- Needed: 200,000 a year, for indoor use.
- Job: covers a mini quadcopter's electronics, and keeps a flat wall off the propellers when the 15 g craft hits it at 1 m/s.
- Datum: centre of the flight board's top face, z up; mm. Board edge 11.7 out at mid-sides, four-armed.
- Motors at (±18, ±18): 6.0 diameter, front face at z 4.1, located from below. They must not lift out.
- Propellers on the motors: 2.9 hub from z 5.1; blades sweep radius 15, all above z 8.9.
- Tapping screws, 1.2 thread, rise 2.4 at (±11.5, ±11.5).
- Aerial wire inside: radius 6.5 at z 4.
- Switch at y 9.1, 1.4 high; its 1.3-wide lever leaves toward +y and travels 1.5 along x.
- Lower shell's moulding stub at (-11.7, 0) needs 0.3 headroom.
- Plan limit: 80 x 80.

One injection moulding in ABS does both jobs: the guards grow out of the cover, so there are no joints to work loose.

A collar surrounds each motor. Its 6.15 mm bore clears the can, which is located elsewhere, and a 0.9 mm lip sits 0.2 mm above the motor's face to trap it. The 3.8 mm hole in the lip lets the hub turn freely.

Each guard is an arc of 17 mm outer radius, 2 mm beyond the blade tips, so a flat wall meets it first. The plan is 70 x 70 mm. End struts and a V brace carry the 1.1 mm rim back to two pillars on the collar. Their outer faces lean 3 degrees, as steel shuts there. Stopping the bump's 7.5 mJ within 2 mm takes 7.5 N, which may bend the rim.

Bosses 2.8 mm across with 0.95 mm pilot holes take the screws. The switch notch leaves the lever 0.4 mm at each end.

The model, in build123d:

```python
"""Upper shell."""

import functools
import math
from build123d import *

MOTOR_PITCH = 36
ARM = MOTOR_PITCH / math.sqrt(2)
BOARD_T = 0.8
WALL = 0.9
DRAFT = 1
SHUT_OFF = 3  # the lean of faces on which a mould's steel shuts on steel
ROOT_R = 0.3
WAIST = 11.7
HULL = (
    (0, WAIST, 29, 13, 7),
    (1.2, 11.6, 27.5, 12, 5.5),
    (2.2, 11.4, 24.5, 10, 3.8),
    (3.1, 11.1, 20.5, 7.9, 2.6),
    (4, 10.6, 17, 6.4, 2.2),
    (5, 9.8, 13.8, 5.3, 2),
    (6, 8.4, 10.5, 4.1, 1.7),
    (7, 5.8, 6.3, 2.3, 1.2),
    (7.45, 3, 3.1, 0.9, 0.7),
    (7.6, 0.8, 0.8, 0.2, 0.2),
)
ROOM = (  # one wall inside the hull
    (-0.3, 10.8, 28, 12.9, 5.4),
    (0.6, 10.8, 26.8, 12.2, 4.5),
    (1.4, 10.65, 23.9, 10.5, 3.4),
    (2.2, 10.45, 20.4, 8.2, 2.4),
    (3.1, 10.1, 16.9, 6.5, 1.9),
    (4.1, 9.4, 13.6, 5.5, 1.9),
    (5.1, 8.1, 10.3, 3.9, 1.6),
    (6.05, 5.6, 6.1, 2.1, 1.3),
    (6.45, 2.9, 3, 0.9, 0.7),
    (6.6, 0.8, 0.8, 0.2, 0.2),
)
ARM_BLEND = 1.5
COLLAR_H, COLLAR_EDGE = 5.2, 0.8
COLLAR_D, COLLAR_FOOT_D = 7.7, 7.9  # about 7.5 would leave a wall too thin to fill round the can
COLLAR_HOLE = 3.8
COLLAR_BORE = 6.15  # clear of the 6 mm can, which the lower shell alone locates
LIP_Z = COLLAR_H - WALL
SCREW_PITCH = 23
SCREW_D = 1.2
BOSS_D, PILOT_D, PILOT_DEPTH = 2.8, 0.95, 3
LEAD_IN = 0.3
TAB_H = 0.5
KEY_W = 2  # the lower shell's key, which sits in a notch of the board's edge and carries the moulding stub
GATE_ROOM = 0.6  # for the stub of each shell's gate, in the board's notch
FIT = 0.1
SWITCH_Y = 9.1
SWITCH_W = 2.6
SWITCH_H = 1.4
LEVER_W = 1.3
LEVER_OUT = 2.5
SWITCH_TRAVEL = 1.5
RIM_R, RIM_W, RIM_ANGLE = 17, 1.1, 76
KNOT_R, KNOT_ANGLE = 3.9, 69  # where an end strut and a brace meet
STRUT_ROOT_W, STRUT_END_W = 1.3, 1
BRACE_BOW, BRACE_GAP = 1.3, 0.3
DISH = ((2.5, 3.2, 1.9), (5, 3.7, 1.8), (8, 4.6, 1.5), (12.5, 6.45, 1.25), (16.5, 8.45, 1.2), (18, 9.1, 1.2))  # radius, height, thickness
GUARD_CORNER, GUARD_BLEND, GUARD_EDGE = 1, 0.45, 0.44
PILLAR_R, PILLAR_ANGLE, PILLAR_W, PILLAR_H = 4.25, 62, 2.6, 3.7  # under each knot, down the collar to the seam
UP = (Align.CENTER, Align.CENTER, Align.MIN)
OUTWARD = (Align.MIN, Align.CENTER)
FAR = 40  # reaches past any piece


def slope(degrees):
    return math.tan(math.radians(degrees))


def polar(radius, degrees):
    return Vector(radius, 0).rotate(Axis.Z, degrees)


def arms():
    """The four motor axes, each with its x pointing outward."""
    return PolarLocations(ARM, 4, 45)


def screws():
    return GridLocations(SCREW_PITCH, SCREW_PITCH, 2, 2)


def contour(z, waist, reach, flank, tip):
    """The four-armed outline at one level: a curve from the waist to an arm's tip, mirrored and repeated."""
    along, across = polar(1, 45), polar(1, 135)
    eighth = Edge.make_bezier((0, waist), (flank, waist), along * reach + across * tip, along * reach)
    quarter = [eighth, eighth.mirror(Plane(origin=(0, 0, 0), z_dir=across))]
    return Wire([edge.rotate(Axis.Z, -90 * k).translate((0, 0, z)) for k in range(4) for edge in quarter])


@functools.cache
def hull(levels, side):
    """The loft through the levels, above (1) or below (-1) the seam, with its arms ending at the motor axes."""
    with BuildPart() as body:
        add(Solid.make_loft([contour(side * z, *sizes) for z, *sizes in levels]))
        Box(2 * ARM, 2 * ARM, FAR, rotation=(0, 0, 45), mode=Mode.INTERSECT)
    return body.part


def turned(*outline):
    """A solid of revolution about z from (diameter, z) points, closed along the axis."""
    with BuildPart() as body:
        with BuildSketch(Plane.XZ):
            Polygon((0, outline[0][1]), *((d / 2, z) for d, z in outline), (0, outline[-1][1]), align=None)
        revolve(axis=Axis.Z)
    return body.part


def pin(d, z0, z1, draft=DRAFT):
    """A boss or core pin, d across at z0, that narrows toward z1."""
    return turned((d, z0), (d - 2 * abs(z1 - z0) * slope(draft), z1))


def dish_line(side=0):
    """The section of the dish that rim and struts lie in: its middle (0), top (1) or underside (-1)."""
    return Edge.make_spline([Vector(r, z + side * t / 2) for r, z, t in DISH])


def strut(root, end, bow=0):
    """The plan of a strut that tapers from its root to its end, and bows to its left."""
    left = (end - root).normalized().rotate(Axis.Z, 90)
    stations = ((root, STRUT_ROOT_W), ((root + end) / 2 + left * bow, (STRUT_ROOT_W + STRUT_END_W) / 2), (end, STRUT_END_W))
    with BuildSketch() as plan:
        with BuildLine():
            sides = [[point + left * side * width / 2 for point, width in stations] for side in (-1, 1)]
            for side in sides:
                ThreePointArc(*side) if bow else Line(side[0], side[-1])
            for k in (0, -1):
                Line(sides[0][k], sides[1][k])
        make_face()
    return plan.sketch


def guard_plan():
    """A rim on two end struts, braced by a V from their knots to its middle."""
    knot, end = polar(KNOT_R, KNOT_ANGLE), polar(RIM_R + RIM_W, RIM_ANGLE)
    way = (end - knot).normalized()
    heel, left = knot - way * KNOT_R / 2, way.rotate(Axis.Z, 90)
    inner, outer = heel + left * STRUT_ROOT_W / 2, end + left * STRUT_END_W / 2
    with BuildSketch() as plan:
        Circle(RIM_R)
        Circle(RIM_R - RIM_W, mode=Mode.SUBTRACT)
        Circle(COLLAR_D / 2 - FIT)
        add(strut(heel, end))
        add(strut(knot, Vector(RIM_R - RIM_W / 2, BRACE_GAP / 2), BRACE_BOW))
        Polygon((inner.X, 0), (FAR, 0), (FAR, outer.Y), outer, inner, align=None, mode=Mode.INTERSECT)
        Circle(RIM_R, mode=Mode.INTERSECT)
        mirror(about=Plane.XZ)
        ends = plan.vertices().sort_by(Axis.Y)
        fillet([ends[0], ends[-1]], GUARD_CORNER)
        fillet([corner for window in plan.face().inner_wires() for corner in window.vertices() if Vector(corner).length > PILLAR_R], GUARD_BLEND)
    return plan.sketch


def guard_pillar():
    """It leans outward toward the knot, so that the steel under the guard draws down its face."""
    lean, draft, back = PILLAR_H * slope(SHUT_OFF), PILLAR_H * slope(DRAFT), COLLAR_BORE / 2
    with BuildPart() as pillar:
        for z, reach, width in ((0, PILLAR_R, PILLAR_W), (PILLAR_H, PILLAR_R + lean, PILLAR_W - 2 * draft)):
            with BuildSketch(Plane.XY.offset(z)), Locations((back, 0)):
                Rectangle(reach - back, width, align=OUTWARD)
        loft()
    return pillar.part


@functools.cache
def guard():
    """The plan, cut from the dish and rounded to rods, on its two pillars."""
    with BuildPart() as frame:
        with BuildSketch(Plane.XZ):
            with BuildLine():
                top, under = dish_line(1), dish_line(-1)
                add([top, under])
                Line(top @ 0, under @ 0)
                Line(top @ 1, under @ 1)
            make_face()
        revolve(axis=Axis.Z)
        extrude(guard_plan(), amount=FAR, dir=(0, 0, 1), mode=Mode.INTERSECT)
        rims = frame.faces().filter_by(GeomType.REVOLUTION).edges()
        fillet([edge for edge in rims if math.hypot(edge.center().X, edge.center().Y) > COLLAR_D / 2], GUARD_EDGE)
        with PolarLocations(0, 2, -PILLAR_ANGLE, 2 * PILLAR_ANGLE, endpoint=True):
            add(guard_pillar())
    return frame.part


@functools.cache
def upper_skin():
    """Dome, arms, collars and guards as one solid."""
    with BuildPart() as skin:
        add(hull(HULL, 1))
        with arms():
            Cone(COLLAR_FOOT_D / 2, COLLAR_D / 2, COLLAR_H, align=UP)
        fillet([edge for edge in skin.edges(Select.NEW) if edge.center().Z > FIT], ARM_BLEND)
        fillet(skin.edges().filter_by_position(Axis.Z, COLLAR_H - FIT, COLLAR_H + FIT).filter_by(GeomType.CIRCLE), COLLAR_EDGE)
        with arms():
            add(guard())
    return skin.part


@functools.cache
def upper_room():
    """What the core forms: the hollow round the screw bosses, the pilot holes and the motor bores."""
    with BuildPart() as room:
        add(hull(ROOM, 1))
        with screws():
            add(pin(BOSS_D, 0, HULL[-1][0], -DRAFT), mode=Mode.SUBTRACT)
        fillet(room.edges(Select.NEW).filter_by(GeomType.BSPLINE), ROOT_R)
        with screws():
            add(turned((SCREW_D, 0), (PILOT_D, LEAD_IN), (PILOT_D, PILOT_DEPTH)))
        with arms():
            add(turned((COLLAR_BORE + LEAD_IN + FIT, 0), (COLLAR_BORE + FIT, LEAD_IN), (COLLAR_BORE, LIP_Z)))
    return room.part


def hub_hole():
    return pin(COLLAR_HOLE, COLLAR_H, LIP_Z)


def switch_notch():
    with BuildPart() as notch:
        with BuildSketch(Plane.XZ.offset(-SWITCH_Y)):
            Trapezoid(LEVER_W + SWITCH_TRAVEL + 1, SWITCH_H + FIT, 85, align=(Align.CENTER, Align.MIN))
        extrude(amount=-(SWITCH_W + LEVER_OUT))
    return notch.part


def gate_pocket():
    """In the rim over the key."""
    with BuildPart() as pocket:
        with BuildSketch(Plane.YZ.offset(-WAIST)):
            Trapezoid(KEY_W + GATE_ROOM, TAB_H + GATE_ROOM - BOARD_T, 85, align=(Align.CENTER, Align.MIN))
        extrude(amount=WALL + FIT, both=True)
    return pocket.part


with BuildPart() as shell:
    add(upper_skin())
    add(upper_room(), mode=Mode.SUBTRACT)
    with arms():
        add(hub_hole(), mode=Mode.SUBTRACT)
    add(switch_notch(), mode=Mode.SUBTRACT)
    add(gate_pocket(), mode=Mode.SUBTRACT)

result = shell.part
```
